Each leg of a spraying drone meets the frame through one of these. The datum is the centre of the frame's flat underside at that leg.

- Two M8 screws come straight down out of the frame, 24 mm before and behind the datum, and reach 15 mm below it.
- An M6 screw comes down at the datum and reaches 7.5 mm below it.
- The leg is an aluminium tube, 25 mm outside with a 2.5 mm wall. Its axis passes through the datum and leans outward by 19 degrees.
- An 18 mm aluminium crossbar ties the leg to the opposite one across the aircraft, 495 mm along the leg from the datum.
- In a hard landing each leg carries 560 N upward and 200 N of fore-and-aft drag at its foot, 609 mm along the leg.
- A bent leg must be replaceable with hand tools.
- It works in mud, rain and spray. Build 800 a year.

Drag is the load that matters: 200 N over 557 mm gives 111 N m at the socket's mouth. The 560 N pushes the leaning leg outward with 182 N, which alone would give 102 N m sideways. But the crossbar holds the legs together: with both loaded, 182 N acting 114 mm below it leaves half of 182 x 114, about 10 N m, at the mouth. So the flange is long fore and aft, 66 mm, and only 32 mm wide. If it tips about its end, the far M8 screw is 57 mm away and takes about 2 kN.

I mill it from 6061-T6. The top is cut 19 degrees off square to the leg's axis, so it lies flat on the frame while the bore points along the leg. The M8 threads run through the flange, square to that face, and the M6 thread is 9 mm deep.

The bore is 25.1 mm and grips 38 mm of tube, with 3.45 mm of wall round it. One M4 cross bolt holds the leg, so a bent one pulls out. The bolt runs across the aircraft: its holes then lie at the sides of the tube, where fore-and-aft bending stresses it least.

The model, in FreeCAD:

```python
"""Leg socket. The origin is the datum. z runs up the leg's axis and x points outboard, so the frame's underside lies 19 degrees off the XY plane."""

import FreeCAD as App
import Part
from FreeCAD import Vector

M4_CLEAR = 4.5
LEG_SPLAY = 19
LEG_SEAT = 25.1
SOCKET_W, SOCKET_L, SOCKET_R, SOCKET_FLANGE, SOCKET_H, SOCKET_FLOOR, SOCKET_BOLT, BEAM_BOLT, SOCKET_TAP = 32, 66, 12, 12, 52, 14, 36, 24, 9


def lathe(profile):
    """A round body from its section, given as (diameter, place along the axis)."""
    points = [Vector(d / 2, 0, at) for d, at in profile]
    face = Part.Face(Part.makePolygon(points + points[:1]))
    return face.revolve(Vector(0, 0, 0), Vector(0, 0, 1), 360)


def socket_block(length, bottom, height):
    block = Part.makeBox(SOCKET_W, length, height, Vector(-SOCKET_W / 2, -length / 2, bottom))
    corners = [e for e in block.Edges if e.BoundBox.ZLength > height / 2]
    return block.makeFillet(SOCKET_R, corners)


level = App.Placement(Vector(0, 0, 0), App.Rotation(Vector(0, 1, 0), LEG_SPLAY)).toMatrix()

part = socket_block(SOCKET_L, -SOCKET_FLANGE, 2 * SOCKET_FLANGE)
part = part.fuse(socket_block(SOCKET_W, -SOCKET_H, SOCKET_H - SOCKET_FLANGE)).removeSplitter()

above = Part.makeBox(2 * SOCKET_L, 2 * SOCKET_L, SOCKET_L, Vector(-SOCKET_L, -SOCKET_L, 0))
part = part.cut(above.transformed(level))

part = part.cut(lathe([(0, -SOCKET_H), (LEG_SEAT + 1, -SOCKET_H), (LEG_SEAT, 0.5 - SOCKET_H), (LEG_SEAT, -SOCKET_FLOOR), (0, -SOCKET_FLOOR)]))

for s in (-1, 1):
    hole = Part.makeCylinder(4, 2 * SOCKET_H, Vector(0, s * BEAM_BOLT, -SOCKET_H))
    part = part.cut(hole.transformed(level))

tap = Part.makeCylinder(3, SOCKET_TAP, Vector(0, 0, -SOCKET_TAP))
part = part.cut(tap.transformed(level))

# across the airframe, where a landing with drift bends the leg least
part = part.cut(Part.makeCylinder(M4_CLEAR / 2, 2 * SOCKET_W, Vector(-SOCKET_W, 0, -SOCKET_BOLT), Vector(1, 0, 0)))

result = part
Part.show(result)
```
